- Where a strut of a robot's upper body meets its base, this piece passes the load through the plastic roof to a post below.
- Datum: centre of the post's top face, 25 mm across, z up. The post has an M8 thread; an M8 x 50 cap screw, head 13 x 8 mm, comes from above and should reach in 14 mm.
- Roof: a 40 mm hole round the axis, in a collar whose top is at z 22. The roof must carry nothing, and the gap must be hidden.
- Strut: two parallel steel tubes, 12 mm across and 24 mm apart, arrive level at z 34 from one side and are welded on.
- Load: 130 N down, acting 151 mm from the axis.
- Indoors, in plain view; 800 a year.

The tubes are steel and welded, so the foot is S235 too. It is round about its screw and therefore turned from bar; only the two tube sockets are milled.

From a 25 mm base that matches the post, it widens to a 38 mm neck. That leaves 1 mm all round in the roof's hole, so no load reaches the plastic. A 42 mm cap starts at z 24, 2 mm above the collar, and hides the gap.

The sockets are 12.2 mm across and about 9 mm deep, which holds both tubes level and at their pitch for welding. They stop 8 mm from the axis, so they don't break into the screw's counterbore.

The counterbore, 14 x 8 mm, sinks the head flush and leaves 36 mm under it, which gives the 14 mm of thread in the post.

The model, in OpenSCAD:

```openscad
// Strut foot. z counts from the ground under the robot; the post's top face is at z = 256.

$fn = 96;

FOOT_D = 42;
FOOT_NECK = 38;
FOOT_LOW = 256;
FOOT_CAP = 280;
FOOT_TOP = 300;
TUBE_PITCH = 24;
TUBE_SEAT = 12.2;
TUBE_START = 8;
TUBE_Z = 290;
POST_D = 25;
SIDES = [-1, 1];

FOOT_PROFILE = [
    [4.5, FOOT_LOW],
    [POST_D / 2, FOOT_LOW],
    [FOOT_NECK / 2, FOOT_CAP - 10],
    [FOOT_NECK / 2, FOOT_CAP],
    [FOOT_D / 2, FOOT_CAP],
    [FOOT_D / 2, FOOT_TOP - 1.5],
    [FOOT_D / 2 - 1.5, FOOT_TOP],
    [7, FOOT_TOP],
    [7, FOOT_TOP - 8],
    [4.5, FOOT_TOP - 8]
];

module tubes() {
    for (s = SIDES)
        translate([TUBE_START, s * TUBE_PITCH / 2, TUBE_Z])
            rotate([0, 90, 0])
                cylinder(d = TUBE_SEAT, h = FOOT_D);
}

module foot() {
    difference() {
        rotate_extrude() polygon(FOOT_PROFILE);
        tubes();
    }
}

foot();
```
